This is one blade of a two-bladed folding propeller for a heavy drone, turning clockwise seen from above; its pivot lies 22.5 mm from the rotor's axis and its tip sweeps a 610 mm circle. It turns on a brass bush 12 mm long and 13 mm across, with a 14 mm bead 3 mm wide round its middle, and must swing 90° either way past a hub post whose face is 11.5 mm from the pivot. A pair lifts 46 N at 3,900 rpm and 106 N near 6,000, where each blade also pulls outward with about 2,100 N; blades work outdoors, are matched in pairs by weight, and 300 of this hand are needed a year.

Twisted shape, close weight and 300 a year justify a mould. Glass-filled nylon, PA6-GF30, is injected round the bush, whose bead locks it in. Filling from the root lays the fibres along the pull.

The blade is 282.5 mm long from pivot to tip. Seen from above, the blade is widest near the root, about 47 mm, and narrows to 5 mm. The pitch falls from 19° to 6°, because the outer blade moves faster through the air. Thickness drops from 4.5 to 1.2 mm, which keeps mass away from the tip.

The pull is greatest at the eye. An 11 mm radius clears the post by 0.5 mm and leaves 4.5 mm of plastic on each side of the bush, 12 mm deep. Where the ribs take over, about 45 mm² remains on each side: 2,100 N / (2 x 45 mm²) = 23 MPa on average, with an estimated peak of 42 in the eye. Two ribs 4 mm wide carry this on into the blade and run out by 110 mm. They avoid a thick solid shank, which would sink as it cools.

The mould parts along the blade's mean line, so the ribs are widest there and taper both ways.

The model, in FreeCAD:

```python
"""Blade CW."""

import math
import FreeCAD as App
import Part
from FreeCAD import Vector

PROP_D = 610
BLADE_PIVOT = 22.5
BLADE_T, BLADE_ROOT_R, BLADE_ROOT_L, BLADE_WEB, GATE_FLAT = 12, 11, 14, 4.4, 10.8  # 42 MPa in the eye at 6,000 rpm, 18 in loaded hover
EYE_D, BEAD_D, BEAD_W, COLLAR_D = 13, 14, 3, 16.4  # the bush that is moulded into the eye
RIB_W, RIB_ROWS = 4, [(11.6, 8.3, -8.6), (10.4, 6, -7.5), (8.6, 4, -7), (7, 3.5, -7), (2, 3.5, -7)]
BLADE_L = PROP_D / 2 - BLADE_PIVOT
CAMBER = 0.045  # of the chord
BLADE_ROWS = [(12, 10.5, -10.5, 4.2, 0), (24, 10.7, -17, 4.5, 10), (40, 11, -35, 4.5, 19), (56, 12, -35, 4.5, 19), (110, 14, -26, 4, 14),
              (175, 17, -16, 3.2, 10), (230, 17, -9, 2.4, 8), (262, 13, -6, 1.9, 7), (277, 8, -4, 1.5, 6), (BLADE_L, 2, -3, 1.2, 6)]


def half_section(points):
    """Radius and height, to be revolved about z."""
    corners = [Vector(r, 0, z) for r, z in points]
    return Part.Face(Part.makePolygon(corners + corners[:1]))


def blade_stations():
    """The rows at close steps, on curves that never overshoot them."""
    rows = BLADE_ROWS
    rates = [[(v - u) / (b[0] - a[0]) for u, v in zip(a, b)] for a, b in zip(rows, rows[1:])]
    slopes = [rates[0], *([2 * p * q / (p + q) if p * q > 0 else 0 for p, q in zip(a, b)] for a, b in zip(rates, rates[1:])), rates[-1]]
    out = []
    for a, b, m, n in zip(rows, rows[1:], slopes, slopes[1:]):
        h = b[0] - a[0]
        steps = max(3, round(h / 20))
        for t in (k / steps for k in range(steps)):
            out.append([(1 + 2 * t) * (1 - t) ** 2 * u + t * (1 - t) ** 2 * h * p + t * t * (3 - 2 * t) * v + t * t * (t - 1) * h * q for u, v, p, q in zip(a, b, m, n)])
    return out + [rows[-1]]


def camber(row, f):
    """The point on the mean line at the fraction f of the chord."""
    x, lead, trail, _, angle = row
    y = lead + (trail - lead) * f
    return Vector(x, y, y * math.tan(math.radians(angle)) + 4 * CAMBER * (lead - trail) * f * (1 - f) * min(angle / 10, 1))


def aerofoil(row):
    edge = 0.45
    half = lambda f: Vector(0, 0, (row[3] / 2 - edge * 0.33) * 2.6 * math.sqrt(f) * (1 - f) + edge * f)
    steps = [(k / 7) ** 2 for k in range(1, 8)]
    below = [*steps[:-1], 1 - 0.02 * row[4] / (row[1] - row[2])]  # the underside ends early, which squares the trailing edge
    points = [camber(row, f) + half(f) for f in steps[::-1]] + [camber(row, 0)] + [camber(row, f) - half(f) for f in below]
    curve = Part.BSplineCurve()
    curve.interpolate(Points=points, Parameters=[float(k) for k in range(len(points))])
    return Part.Wire([curve.toShape(), Part.LineSegment(points[-1], points[0]).toShape()])


def rib_section(row, height, y):
    """Widest at the mean line, where the mould parts."""
    middle = camber(row, (y - row[1]) / (row[2] - row[1]))
    wide, narrow = RIB_W / 2, RIB_W / 2 - height / 2 * math.tan(math.radians(1.5))
    corners = [middle + Vector(0, s * u, s * v) for s in (-1, 1) for u, v in ((narrow, -height / 2), (wide, 0), (narrow, height / 2))]
    return Part.makePolygon(corners + corners[:1])


def web_section(z):
    inset = abs(z) * math.tan(math.radians(1))
    x1, x2, y = inset, BLADE_ROOT_L - inset, BLADE_ROOT_R - inset
    return Part.makePolygon([Vector(x1, -y, z), Vector(x2, -y, z), Vector(x2, y, z), Vector(x1, y, z), Vector(x1, -y, z)])


def blade_root():
    """A deep loop round the bush, whose flanks run out into the blade as two ribs."""
    h = BLADE_T / 2
    inset = h * math.tan(math.radians(1))

    # the loop ends at x = 1, and the collar closes it
    slab = [Vector(-GATE_FLAT, -20, 0), Vector(1, -20, 0), Vector(1 - inset, -20, h), Vector(-GATE_FLAT + inset, -20, h)]
    slab = Part.Face(Part.makePolygon(slab + slab[:1])).extrude(Vector(0, 40, 0))
    loop = Part.makeCone(BLADE_ROOT_R, BLADE_ROOT_R - inset, h).common(slab)
    collar = Part.makeCone(COLLAR_D / 2, COLLAR_D / 2 - inset, h)
    upper = loop.fuse(collar).removeSplitter()
    lower = upper.mirror(Vector(0, 0, 0), Vector(0, 0, 1))

    # the draft rounds the inner corners of the upper half
    corner_y = math.sqrt((COLLAR_D / 2) ** 2 - 1)
    corners = [e for e in upper.Edges
               if abs(e.CenterOfMass.x - 1) < 0.2 and abs(abs(e.CenterOfMass.y) - corner_y) < 0.2 and abs(e.CenterOfMass.z - h / 2) < 0.2]
    upper = upper.makeFillet(inset, corners)

    web = Part.makeLoft([web_section(z) for z in (-BLADE_WEB / 2, 0, BLADE_WEB / 2)], True, True)
    root = upper.fuse(lower).fuse(web).removeSplitter()

    rows = [((0, *BLADE_ROWS[0][1:]), RIB_ROWS[0]), *zip(BLADE_ROWS, RIB_ROWS)]
    return [*[Part.makeLoft([rib_section(row, rib[0], rib[side]) for row, rib in rows], True, True) for side in (1, 2)], root]


BUSH_PROFILE = [(EYE_D / 2, BLADE_T / 2), (EYE_D / 2, BEAD_W / 2), (BEAD_D / 2, BEAD_W / 2), (BEAD_D / 2, -BEAD_W / 2), (EYE_D / 2, -BEAD_W / 2), (EYE_D / 2, -BLADE_T / 2)]


def make_blade_ccw():
    blade = Part.makeLoft([aerofoil(row) for row in blade_stations()], True, False, False, 8)
    for feature in blade_root():
        blade = blade.fuse(feature)
    blade = blade.removeSplitter()
    bush = half_section([(0, BLADE_T / 2), *BUSH_PROFILE, (0, -BLADE_T / 2)]).revolve(Vector(0, 0, 0), Vector(0, 0, 1), 360)
    return blade.cut(bush)


result = make_blade_ccw().mirror(Vector(0, 0, 0), Vector(0, 1, 0))
Part.show(result)
```
